- Closes the hatch in a lifting deck, over a battery and electronics. One technician must lift it out from above, by hand.
- Hatch: 810 x 700, corner radius 20. Heights count from the underside of the deck sheet.
- Ledges at height 0: along both short edges, 25 wide; on each long edge two lugs, 110 to each side of the middle, which reach 25 in. All can be tapped.
- Pallets stand on strips outside the hatch, whose tops lie at height 7. Nothing on the cover may stand above them.
- A bowed pallet may press the cover's middle down by about 8 mm.
- Cables lie just below it when the deck is down.
- 120 a year.

Weight decides the material. At 808 x 698 x 5 mm the cover weighs 7.6 kg in aluminium, which one person lifts easily; steel would be 22 kg. The outline leaves 1 mm all round and is laser-cut from 5052-H32 sheet, which is left bare.

Its top lies at height 5, so a flat pallet passes 2 mm above it. For that reason the ten M5 screws are countersunk: three along each short edge and one at each lug. Two slots of 40 x 10 mm near the short edges take lifting hooks, where handles would stand too high.

A bowed pallet will touch the sheet. Pressed down 8 mm over the 650 mm between the lugs, it sees some 30 MPa and springs back, so I accept the contact and the scuffing that comes with it. It has no ribs underneath, because the cables leave no room for them.

The part in CadQuery (millimetres):

```python
"""Deck cover. Two hooks in its slots lift it out; its top stays under the grip strips."""

import cadquery as cq

HATCH, HATCH_R, HATCH_GAP, DECK_COVER_T = (810, 700), 20, 1, 5  # battery, drivers and board lie under it
HATCH_SCREW_INSET, HATCH_SCREW_PITCH, HOOK_SLOT, HOOK_X = 13, 280, (40, 10), 340
COVER_LUG_X = 110
CLEAR = {3: 3.4, 4: 4.5, 5: 5.5, 6: 6.6, 8: 9, 10: 11, 12: 13.5, 14: 15.5, 16: 17.5}
SUNK = {5: 11.4}
SIDES = (-1, 1)

RIB_SCREWS = [(HATCH[0] / 2 - HATCH_SCREW_INSET, k * HATCH_SCREW_PITCH) for k in (-1, 0, 1)]
LUG_SCREWS = [(s * COVER_LUG_X, HATCH[1] / 2 - HATCH_SCREW_INSET) for s in SIDES]
HATCH_SCREWS = [(s * x, s * y) for x, y in RIB_SCREWS + LUG_SCREWS for s in SIDES]

cover = (
    cq.Workplane("XY")
    .rect(*(side - 2 * HATCH_GAP for side in HATCH))
    .extrude(DECK_COVER_T)
    .edges("|Z")
    .fillet(HATCH_R - HATCH_GAP)
    .faces(">Z")
    .workplane(origin=(0, 0, DECK_COVER_T))
    .pushPoints([(s * HOOK_X, 0) for s in SIDES])
    .slot2D(*HOOK_SLOT, angle=90)
    .cutThruAll()
    .pushPoints(HATCH_SCREWS)
    .cskHole(CLEAR[5], SUNK[5], 90)  # For an ISO 10642 head.
)

result = cover
```
